This part holds one motor and one rotor shaft of a toy drone parallel, 11.55 mm apart, so that a fine gear pair meshes. Datum: rotor axis, housing seam z = 0, x outward along the arm.

The motor, 8.5 × 20 mm, stands shaft down at x = −11.55 with its face at z = −3.3; its 4.1 mm pinion passes down. Two bushes, 3 mm across and 2.1 long with 3.8 × 0.4 flanges, seat at z = −1.2 (flange down) and z = 17 (flange up). The gear below is 20.2 across, with its teeth's top at z = −4.7.

The housing supports from below at z = −1.2 beyond 10.6 mm radius, and presses at z = 0 beyond 9.8, at 0° and ±80°. Its wall is at 11.6. A 5 mm boss stands at x = −25; beside it the housing also supports at z = −1.2, across the arm, and presses at z = 0, along it. Two 0.7 mm leads come down behind the motor and must be held. Lift is 0.4 N; a blocked rotor gives 24 mN m. The motor needs cooling. Make 800,000 a year.

The centre distance is what counts, so one ABS moulding carries both axes. The motor seat and the upper bush seat are cored from the same half of the tool. The lower bush seat, just above the mesh, comes from the other half, so the two must line up closely.

The motor's cup is 10.5 mm across and grips it over about 9.5 mm, below a lead-in. Four crush ribs stand in to 8.3 mm, 0.2 under the motor, and take up the spread in its diameter. Slots in both flanks of the cup let air reach the can. The shaft's tube is 5.1 mm at its foot and relieved to 2.7 mm between the bushes.

For the housing there is a half ring of 11.4 mm radius, tied to the tube by three 0.9 mm gussets where it is pressed, and an eye round the boss, which takes the torque on a long lever. The ring stands 0.04 mm proud of the seam, so closing the housing pinches it. Two ribs behind the cup, 1.3 mm apart, grip the pair of leads.

CAD program (FreeCAD, mm):

```python
"""Motor carrier. Holds motor and rotor shaft at their centre distance. The shells pinch its ring at three places and its eye on the first screw boss; a groove behind the cup grips the motor's leads."""

import math
import FreeCAD as App
import Part
from FreeCAD import Vector

WALL, DRAFT, FINE_DRAFT, LEAD_IN = 0.9, 1, 0.6, 0.3
SHELL_SCREWS_X = (-25, -42, -69)
WELL_BOSS_D = 5
MOTOR_WIRE = 0.7
MODULE = 0.3
PINION_TEETH = 11
GEAR_TEETH = 66
MOTOR_X = -MODULE * (PINION_TEETH + GEAR_TEETH) / 2
MOTOR_D = 8.5
MOTOR_Z = -3.3
BUSH_PRESS = 0.04
CRUSH = 0.2
CRUSH_RIB_D = 0.6
CARRIER_Z, CUP_D, CUP_TOP, TUBE_D, TUBE_TOP, TUBE_BORE = -1.2, 10.5, 7, 5.1, 17, 2.7
RING_R = 11.4
LEDGE_ANGLES = (-80, 0, 80)
HOLD_DOWN_R = 9.8
PINCH = 0.04
BUSH_D = 3
BUSH_L = 2.1
PINION_VENT_D = 5
ORIGIN, Z_AXIS = Vector(0, 0, 0), Vector(0, 0, 1)


def tan(degrees):
    return math.tan(math.radians(degrees))


def pillar(d, z0, z1, draft=DRAFT):
    """A round boss or hole, d across at z0, that widens toward z1."""
    height, base = abs(z1 - z0), Vector(0, 0, min(z0, z1))
    if not draft:
        return Part.makeCylinder(d / 2, height, base)
    radii = [d / 2, d / 2 + height * tan(draft)][:: 1 if z1 > z0 else -1]
    return Part.makeCone(*radii, height, base)


def lead_in(d, mouth, way, depth=LEAD_IN, angle=40):
    """The chamfer at the mouth of a hole, d across, that runs up (way 1) or down (-1) from there."""
    return pillar(d, mouth + way * depth, mouth, angle)


def rib(length, width, z0, z1, draft=DRAFT):
    """A rib or slot, at its true size at z0, that widens toward z1."""
    grow = abs(z1 - z0) * tan(draft)
    ends = [(z0, length / 2, width / 2), (z1, length / 2 + grow, width / 2 + grow)]
    (low, x0, y0), (high, x1, y1) = sorted(ends)
    # a wedge tapers along y, so it is stood up
    wedge = Part.makeWedge(-x0, low, -y0, -y1, -x1, x0, high, y0, y1, x1)
    return wedge.rotated(ORIGIN, Vector(1, 0, 0), 90)


def gusset():
    """A spoke from the carrier's tube to its ring."""
    spoke = rib(RING_R - 0.8, WALL, 4, CARRIER_Z, FINE_DRAFT).translated(Vector(RING_R / 2 - 0.2, 0, 0))
    above = Part.makeBox(40, 40, 10, Vector(-20, -20, 0))
    slope = App.Placement(Vector(HOLD_DOWN_R - 0.2, 0, 0), App.Rotation(Z_AXIS, Vector(0.3, 0, 1)))
    return spoke.cut(above.transformed(slope.toMatrix()))


def carrier_bores(from_above):
    """Motor seat with four crush ribs, and bush seats, each with its lead-in; from below, the eye's lead-in too."""
    middle, (end, way) = (CARRIER_Z + TUBE_TOP) / 2, (TUBE_TOP, -1) if from_above else (CARRIER_Z, 1)
    bores = pillar(BUSH_D - BUSH_PRESS, end, end + way * (BUSH_L + 0.2), 0)
    bores = bores.fuse(lead_in(BUSH_D - BUSH_PRESS, end, way, angle=25))
    bores = bores.fuse(pillar(TUBE_BORE, middle, end, FINE_DRAFT))
    if from_above:
        seat = pillar(MOTOR_D + 0.05, MOTOR_Z, CUP_TOP, FINE_DRAFT)
        crush_rib = pillar(CRUSH_RIB_D, MOTOR_Z, CUP_TOP, 0)
        crush_rib = crush_rib.translated(Vector((MOTOR_D - CRUSH + CRUSH_RIB_D) / 2, 0, 0))
        for angle in (0, 90, 180, 270):
            seat = seat.cut(crush_rib.rotated(ORIGIN, Z_AXIS, angle))
        seat = seat.rotated(ORIGIN, Z_AXIS, 45)
        # the cone's seam is turned into the cup's slot
        mouth = lead_in(MOTOR_D - CRUSH - 0.1, CUP_TOP, -1, 0.8, 26).rotated(ORIGIN, Z_AXIS, 90)
        seat = seat.fuse(mouth)
        seat = seat.fuse(pillar(PINION_VENT_D + 1, MOTOR_Z - WALL, MOTOR_Z, 0))
        return bores.fuse(seat.translated(Vector(MOTOR_X, 0, 0)))
    eye = lead_in(WELL_BOSS_D + 0.2, end, way)
    return bores.fuse(eye.translated(Vector(SHELL_SCREWS_X[0], 0, 0)))


eye_x = SHELL_SCREWS_X[0]
motor = Vector(MOTOR_X, 0, 0)
thickness = PINCH - CARRIER_Z

# half ring
outer, inner = RING_R, RING_R - 1
ring = Part.Wire([
    Part.Arc(Vector(0, -outer, CARRIER_Z), Vector(outer, 0, CARRIER_Z), Vector(0, outer, CARRIER_Z)).toShape(),
    Part.LineSegment(Vector(0, outer, CARRIER_Z), Vector(0, inner, CARRIER_Z)).toShape(),
    Part.Arc(Vector(0, inner, CARRIER_Z), Vector(inner, 0, CARRIER_Z), Vector(0, -inner, CARRIER_Z)).toShape(),
    Part.LineSegment(Vector(0, -inner, CARRIER_Z), Vector(0, -outer, CARRIER_Z)).toShape(),
])
ring = Part.Face(ring).extrude(Vector(0, 0, thickness))

# arm and eye
eye_base = Vector(eye_x, 0, CARRIER_Z)
arm = Part.makeBox(MOTOR_X - eye_x, 3.6, thickness, Vector(eye_x, -1.8, CARRIER_Z))
arm = arm.fuse(Part.makeCylinder(WELL_BOSS_D / 2 + 1.1, thickness, eye_base))
arm = arm.cut(Part.makeCylinder(WELL_BOSS_D / 2 + 0.1, thickness, eye_base))

# spokes, tube and the rib between tube and cup
spoke = gusset()
carrier = pillar(TUBE_D, CARRIER_Z, TUBE_TOP, -FINE_DRAFT)
carrier = carrier.multiFuse([ring] + [spoke.rotated(ORIGIN, Z_AXIS, a) for a in LEDGE_ANGLES])
link = rib(-MOTOR_X / 2, WALL, CUP_TOP - 1, CARRIER_Z, FINE_DRAFT)
carrier = carrier.fuse(link.translated(Vector(MOTOR_X / 2 + 1, 0, 0)))

# motor cup
carrier = carrier.multiFuse([
    arm,
    pillar(CUP_D, CARRIER_Z, CUP_TOP, -FINE_DRAFT).translated(motor),
    pillar(CUP_D, CARRIER_Z, MOTOR_Z - WALL, -DRAFT).translated(motor),
]).removeSplitter()
carrier = carrier.cut(rib(3.6, CUP_D + 2, 0.5, CUP_TOP + 1, 3).translated(motor))

# groove for the leads
grip = rib(2.4, WALL, CUP_TOP - 2, -0.5, FINE_DRAFT)
grip_y = (2 * MOTOR_WIRE - 0.1 + WALL) / 2
carrier = carrier.multiFuse([grip.translated(Vector(MOTOR_X - CUP_D / 2, y, 0)) for y in (-grip_y, grip_y)])

carrier = carrier.cut(carrier_bores(True))
carrier = carrier.cut(carrier_bores(False))

result = carrier.removeSplitter()
Part.show(result)
```
